Links the lower and upper clamps of a transformer along one face of a core limb, inside the coil.

- Datum: midway between the clamps (z = 0), limb's centre line (y = 0), face of the core's insulation (x = 0, outward positive).
- It hangs on pin heads of 24.9 diameter, 5.5 high, at z = ±300. The clamps' pads leave a gap of 6 for it.
- Two M6 screws at each end, y = ±15, z = ±270, come from outside, hold it on its pins and earth it.
- The clamps reach to z = ±350.
- The coil is lowered over it from above. The bore's end has a radius of 81 about x = -61; on one side of the core it is cut flat at x = 14. Keep 6.5 free, besides 1 mm of tape round the plate.
- Pull: 6 kN from pressing the coils, plus 15 kN in a lift on two lugs with the weight doubled.
- 1,800 a year; dry room.

The plate carries 21 kN in a gap of 6 mm, so it is flat bar, 6 thick. Its width comes from the coil. At 60 wide, its outer corner lies 73.4 mm from the centre of the bore's round end, which leaves 6.6 beyond the tape. Bar of 70 would leave 4.4.

Beside the 25 mm eye the stress is 21,000 / (35 x 6) = 100 MPa. The eye bears on about 4.5 mm of pin head with 21,000 / (24.9 x 4.5) = 187 MPa, which S355 takes with a margin. The eye has only 0.1 of play, so the plate takes up its load at once.

The bar is sawn, drilled and tapped, with no tooling. The eyes are drilled under size and reamed to 25, because a twist drill alone cuts too wide for 0.1 of play. The M6 threads are in the plate itself, because there is no room for nuts behind it. Zinc plating lets the screwed joint conduct to earth, which paint would prevent.

The top end is sawn at 45°, with the outer face shorter, so that it leads the coil on.

CAD program (build123d, mm):

```python
"""Tie plate."""

import math
from build123d import *

TIE_T, TIE_W, TIE_L, TIE_BEVEL = 6, 60, 690, 45  # flat bar; its bevelled top leads the coil on, whose bore passes with 6.5 or more a side
TIE_EYE = 25
TIE_SCREW = 6
TIE_SCREW_Y = 15
TIE_SCREW_DZ = 30
BASE_H = 50
FOOT_H = 30
TUBE_H = 100
UPPER_CLAMP_Z = 730
LOWER_CLAMP_Z = BASE_H + FOOT_H + TUBE_H / 2
TIE_Z, TIE_SCREW_ZS = (LOWER_CLAMP_Z + UPPER_CLAMP_Z) / 2, (LOWER_CLAMP_Z + TIE_SCREW_DZ, UPPER_CLAMP_Z - TIE_SCREW_DZ)
SIDES = (-1, 1)
TIE_TAPS = [(s * TIE_SCREW_Y, z - TIE_Z) for z in TIE_SCREW_ZS for s in SIDES]
TIE_EYES = [(0, z - TIE_Z) for z in (LOWER_CLAMP_Z, UPPER_CLAMP_Z)]

slant = TIE_T / 2 * math.tan(math.radians(TIE_BEVEL))
with BuildPart() as part:
    with BuildSketch(Plane.XZ):
        Polygon((0, -TIE_L / 2), (TIE_T, -TIE_L / 2), (TIE_T, TIE_L / 2 - slant), (0, TIE_L / 2 + slant), align=None)
    extrude(amount=TIE_W / 2, both=True)
    for d, places in ((TIE_EYE, TIE_EYES), (TIE_SCREW, TIE_TAPS)):
        with Locations(Plane.YZ), Locations(*places):
            Hole(d / 2)

result = part.part
```
